- Pushes the moving handle of a pipe cutter open after every cut.
- Datum: jaw pivot (0, 0), y to the nose, z across the tool, jaw locked.
- Moving end: 1.9 mm hole along z at (-4.1, -39.5), in an ear 8 mm thick; both mouths of the hole are coned out to 3.4 mm. It turns 59° about the pivot as the jaw opens, taking the ends from 14 to 53 mm apart. Squeezed to its closed stop, the handle goes 1.5° past locked, the other way.
- Fixed end: 3 mm eye along z at (7.85, -45), in a lug about 2.2 mm thick at z = 0.
- Neither end may escape.
- Room: a channel behind the eye, open toward the handle; floor at x = 13.6, 13.3 mm wide there.
- Force: 3 to 10 N at the handle's end, 150 mm from the pivot, when locked; still pushing when fully open.
- Life: 20,000 strokes, in damp and dust.
- 50,000 a year.

The ends part almost fourfold, which suits a V-shaped torsion spring. It is wire formed from spring steel and blackened.

The 1.7 mm wire fits the ear's hole closely. About 6.5 turns of 13.5 mm mean diameter make a coil 12.9 mm wide, just inside the channel. Wound 110° when locked, it gives about 590 N mm, or 22 N between the ends and 5 to 6 N at the handle's end. It stays wound by about 17° when open.

One leg crosses the ear and is bent over behind it; that end is closed after threading. The other has a cranked foot that twists into the eye. A gentle R20 knee leads the moving leg to the ear.

Squeezing the handle to its closed stop swings the coil about 1 mm toward the channel's floor. The coil's centre is therefore at x = 4.5, which leaves 1.5 mm to the floor when locked and about 0.5 mm at the stop. A centre at x = 5.5 would leave only 0.5 mm when locked, so the coil would overrun the floor by about 0.5 mm at the stop and rub there.

The coil has no arbor, so its far side is stressed most, at about 1,530 MPa when locked and 1,570 MPa at the closed stop, where it is wound 2° further. That is close to the wire's limit; the estimated 30,000 strokes must be tested.

CAD program (CadQuery, mm):

```python
"""Spring."""

from math import acos, atan2, cos, degrees, sin, tan
import cadquery as cq
from cadquery import Vector

SPRING_D = 1.7
COIL, COIL_D = Vector(4.5, -72.5), 13.5  # centre, to clear the channel's floor at the closed stop, and mean diameter
TURNS, COIL_PITCH, BEND_R = 6, 1.72, 2.6
KNEE, KNEE_R = Vector(-6.5, -50), 20
HOOK, FOOT = Vector(-4.2, -39.5), Vector(8.5, -45)  # its ends, through the lever's ear and the body's lug
TOE, TOE_Z = 4, -3.5  # each end is bent over so far behind its hole, the foot at this level


def bent_leg(points, radii):
    """Edges of a polyline with its inner corners rounded."""
    edges, start = [], points[0]
    for before, corner, after, radius in zip(points, points[1:], points[2:], radii):
        back, ahead = (before - corner).normalized(), (after - corner).normalized()
        setback = radius / tan(back.getAngle(ahead) / 2)
        bend, end = corner + back * setback, corner + ahead * setback
        edges += [cq.Edge.makeLine(start, bend), cq.Edge.makeTangentArc(bend, back * -1, end)]
        start = end
    return edges + [cq.Edge.makeLine(start, points[-1])]


def spring_path():
    """Corners of the leg from the body, the coil's wrap in degrees, and corners of the leg to the lever."""
    def tangent(point, side):
        way = point - COIL
        angle = atan2(way.y, way.x) + side * acos(COIL_D / 2 / way.Length)
        return Vector(cos(angle), sin(angle)) * (COIL_D / 2)
    on, off = tangent(FOOT, -1), tangent(KNEE, 1)
    wrap = 360 * TURNS + degrees(on.getAngle(off))
    up = Vector(0, 0, COIL_PITCH * wrap / 720)
    foot_toe = FOOT + on.normalized() * TOE
    hook_toe = HOOK + (HOOK - KNEE).normalized() * TOE
    under = Vector(0, 0, TOE_Z)
    return ([foot_toe + under, FOOT + under, FOOT + up, COIL + on + up], wrap,
            [COIL + off - up, KNEE - up, HOOK - up, HOOK + up, hook_toe + up])


def spring_wire(foot, wrap, hook):
    start = hook[0] - COIL
    coil = cq.Wire.makeHelix(COIL_PITCH, COIL_PITCH * wrap / 360, COIL_D / 2).moved(
        cq.Location(Vector(COIL.x, COIL.y, start.z), Vector(0, 0, 1), degrees(atan2(start.y, start.x)))
    )
    path = cq.Wire.assembleEdges(
        bent_leg(foot, [BEND_R] * len(foot[1:-1]))
        + coil.Edges()
        + bent_leg(hook, [KNEE_R] + [BEND_R] * len(hook[2:-1]))
    )
    return (
        cq.Workplane(cq.Plane(origin=foot[0], normal=foot[1] - foot[0]))
        .circle(SPRING_D / 2)
        .sweep(path, isFrenet=True, transition="transformed")
    )


result = spring_wire(*spring_path())
```
